A robot's supply cable enters through the centre of its tail cap. A tug on it must end at the cap, before the plugs inside. This part is the fixed side of the grip.

All positions are from the cable's centre line, y to the side, z up.
- Cable: 7 mm round, soft PUR sheath.
- Cap: flat inner face, with 2.7 mm holes at y ±12, z = 0; the screws reach 4.8 mm past that face.
- Loose jaw: 18 mm wide and 5.5 mm high, above z = 0; its two M2.5 screws come down at y ±6.3, 2.5 mm behind the cap's face, and reach 6.5 mm below z = 0.
- Room: 36 mm wide, 10 mm up and down, 6 mm along the cable.
- Load: the hanging cable's weight and a hand's tug. A separate line catches falls.
- Two a year.

The part needs threads in two directions, one pair toward the cap and one toward the loose jaw. Printed plastic would need inserts in very thin walls, so I use 5 mm 5052-H32 plate. The laser cuts the outline and half of the cable's groove; the threads follow in a jig, from the face and from the edge.

With the jaws shut the groove is an oval of 7 × 5.2 mm. That is 30.6 mm² against the cable's 38.5, so the sheath is pressed a fifth smaller, and the jaws meet before they can crush it further.

The jaw is 7 mm deep, which leaves 4.4 mm under the groove and takes the full 6.5 mm of the loose jaw's screws. At each end an ear rises 2.8 mm round the cap screw's thread. The ears stand 18.6 mm apart and keep the loose jaw in place, with 0.3 mm to each side.

CAD program (build123d, mm):

```python
"""Tether clamp. The fixed jaw of the tether's clamp; its two ears are screwed to the tail cap.

Here x is the brief's y, and y is the brief's z; z runs along the cable, from 0 to the cap's face at 5."""

from build123d import *

BODY_R = 28
SLIP = 0.3  # between the loose jaw and each ear
M25 = 2.5
TETHER_D = 7
CLAMP_T = 5
CLAMP_SCREW_Y = 12
CLAMP_GRIP = 5.2
JAW_T = 7
SADDLE_W = 18
SADDLE_SCREW_Y = 6.3
CLAMP_EAR, CLAMP_ROUND = 2.8, 1
FAR = 4 * BODY_R  # longer than any piece of the robot, for cuts that go right through
SIDES = (1, -1)


def across_y(y):
    """A sketch plane facing +y: its x and y are the frame's z and x."""
    return Plane.ZX.offset(y)


with BuildPart() as clamp:
    with BuildSketch():
        with Locations((0, CLAMP_EAR)):
            RectangleRounded(2 * (CLAMP_SCREW_Y + CLAMP_EAR), JAW_T + CLAMP_EAR, CLAMP_ROUND, align=(Align.CENTER, Align.MAX))
        Rectangle(SADDLE_W + 2 * SLIP, FAR, align=(Align.CENTER, Align.MIN), mode=Mode.SUBTRACT)
        SlotOverall(TETHER_D, CLAMP_GRIP, mode=Mode.SUBTRACT)
        with Locations(*[(s * CLAMP_SCREW_Y, 0) for s in SIDES]):  # tapped M2.5
            Circle(M25 / 2, mode=Mode.SUBTRACT)
    extrude(amount=CLAMP_T)
    with Locations(*[across_y(0) * Pos(CLAMP_T / 2, s * SADDLE_SCREW_Y) for s in SIDES]):  # tapped M2.5
        Hole(M25 / 2, JAW_T)

result = clamp.part
```
